A stainless cleaner tank stands loose on a polypropylene plate. If it slid, it would strain its rigid drain pipe, so one of these parts at each corner of the plate keeps it in place.

- Datum: the corner of the plate, which is 812 mm square and flat on top.
- The tank's floor is a 3 mm sheet, 778 mm square, centred on the plate. Its corners have a 5 mm radius.
- The tank's walls rise 5 mm inside the floor's edge, with a weld bead in that step.
- The tank is lowered in from above and must not jam.
- From 15 to 50 °C the plate grows by 0.15 mm per metre and degree, the tank by 0.016. The tank may never have more than 4 mm of play on any side when centred.
- The empty tank weighs 0.72 kN. Allow that much as a sideways shove, shared by two corners.
- Alkaline cleaner may drip on it.
- 80 a year.

The part is a small L that holds the tank's floor from two sides, so four of them stop it sliding in any direction. It is polypropylene, to weld to the plate and grow with it, and is routed from 12.7 mm offcuts.

Each leg is 60 mm long and 15 mm wide, with its outer edges flush with the plate's. That leaves 2 mm between leg and tank floor. The inside corner has a 7 mm radius on the same centre as the floor's 5 mm one, so the gap stays 2 mm round the corner and the floor cannot wedge there.

Heat opens the gap. Over 782 mm and 35 °C the plate outgrows the steel by 3.7 mm, so the play rises to nearly 4 mm a side, which is just allowed.

A shove of 360 N on one leg bears on 38 mm of straight edge, 3 mm high: 3.2 MPa, for a moment only. The cleat stands 9.7 mm above the tank's floor sheet, so the tank cannot easily ride over it.

The model, in CadQuery:

```python
"""Cleat. Its outer corner, at the origin, lies on the bearing plate's."""

import cadquery as cq

SHEET = 12.7
TANK = 762
STEEL = 3
PLATE = 812
WELD_LAND = 5  # the steel floor's lip for its outer fillet weld
RIM_L = TANK + 2 * STEEL
STEEL_FLOOR = RIM_L + 2 * WELD_LAND
NEST, NEST_R, CLEAT = STEEL_FLOOR + 4, 7, 60  # corner cleats keep the steel tank from sliding on its drain

nest = (
    cq.Workplane("XY")
    .center(-PLATE / 2, -PLATE / 2)
    .rect(NEST, NEST)
    .extrude(SHEET)
    .edges("|Z")
    .fillet(NEST_R)
)

result = (
    cq.Workplane("XY")
    .center(-CLEAT / 2, -CLEAT / 2)
    .rect(CLEAT, CLEAT)
    .extrude(SHEET)
    .cut(nest)
)
```
